- A pull-out safety key: while it is in, its magnet holds a reed switch closed and a rover can drive. Pulling it stops the motors.
- Socket: blind hole, 4.1 mm across and 17.4 deep from a flat seat. The switch lies beyond the hole's closed end, so the magnet must sit there.
- Seat: 6.4 mm across, sunk in a round housing.
- Magnet: 3 x 8 mm, glued in.
- A sprung 2.5 mm ball presses in from the side, 3.2 mm below the seat, and should hold the key with about 10 N.
- Pull ring: 12 mm outside, of 1.2 mm wire.
- Worked with gloves, in volcanic dust. Two a year.

The key must not shunt its own magnet, so it is made of 303, which is practically non-magnetic, machines easily and resists rust.

All of it but the ring's hole is round, so it comes off the lathe in one holding. The shank is 4 mm by 17.2, so the shoulder seats before the tip touches bottom. The magnet sits in a 3.05 mm bore in the tip, flush with its end and as near the switch as it can be.

The groove for the ball is 2 mm wide, less than the ball's 2.5, so the ball rests on both edges and draws the key to one place. When the key goes in, the edge of its tip starts to lift the ball, and a long chamfer eases it up the last 0.25 mm.

The 5 mm head clears the seat's recess and is 9 mm long. That brings the 2.5 mm cross hole out where the ring can swing.

The model, in CadQuery:

```python
"""Switch key. z = 0 is the shoulder of its head. A sprung ball in its groove keeps it in with about 10 N.
Its magnet puts 65 ampere-turns along the reed switch, which closes at 15 to 35; with the key out, 1 is left."""

import cadquery as cq

PORT_Y = 13.2
PLUNGER_Y = 10
KEY_D, KEY_L, KEY_LEAD, KEY_HEAD_D, KEY_HEAD_L, KEY_EYE_D, KEY_EYE_AT = 4, 17.2, (0.2, 0.7), 5, 9, 2.5, 6.5
KEY_GROOVE_D = 2.8
KEY_GROOVE_W = 2
MAGNET_BORE = 3.05
MAGNET_L = 8
KEY_GROOVE_AT = PORT_Y - PLUNGER_Y

key = (
    cq.Workplane("XZ")
    .polyline([
        (0, KEY_HEAD_L),
        (KEY_HEAD_D / 2, KEY_HEAD_L),
        (KEY_HEAD_D / 2, 0),
        (KEY_D / 2, 0),
        (KEY_D / 2, KEY_GROOVE_W / 2 - KEY_GROOVE_AT),
        (KEY_GROOVE_D / 2, KEY_GROOVE_W / 2 - KEY_GROOVE_AT),
        (KEY_GROOVE_D / 2, -KEY_GROOVE_W / 2 - KEY_GROOVE_AT),
        (KEY_D / 2, -KEY_GROOVE_W / 2 - KEY_GROOVE_AT),
        (KEY_D / 2, KEY_LEAD[1] - KEY_L),
        (KEY_D / 2 - KEY_LEAD[0], -KEY_L),
        (MAGNET_BORE / 2, -KEY_L),
        (MAGNET_BORE / 2, MAGNET_L - KEY_L),
        (0, MAGNET_L + 0.18 * MAGNET_BORE - KEY_L),
    ])
    .close()
    .revolve(360, (0, 0, 0), (0, 1, 0))
)
eye = cq.Workplane("YZ", origin=(0, 0, KEY_EYE_AT)).circle(KEY_EYE_D / 2).extrude(KEY_HEAD_D, both=True)

result = key.cut(eye)
```
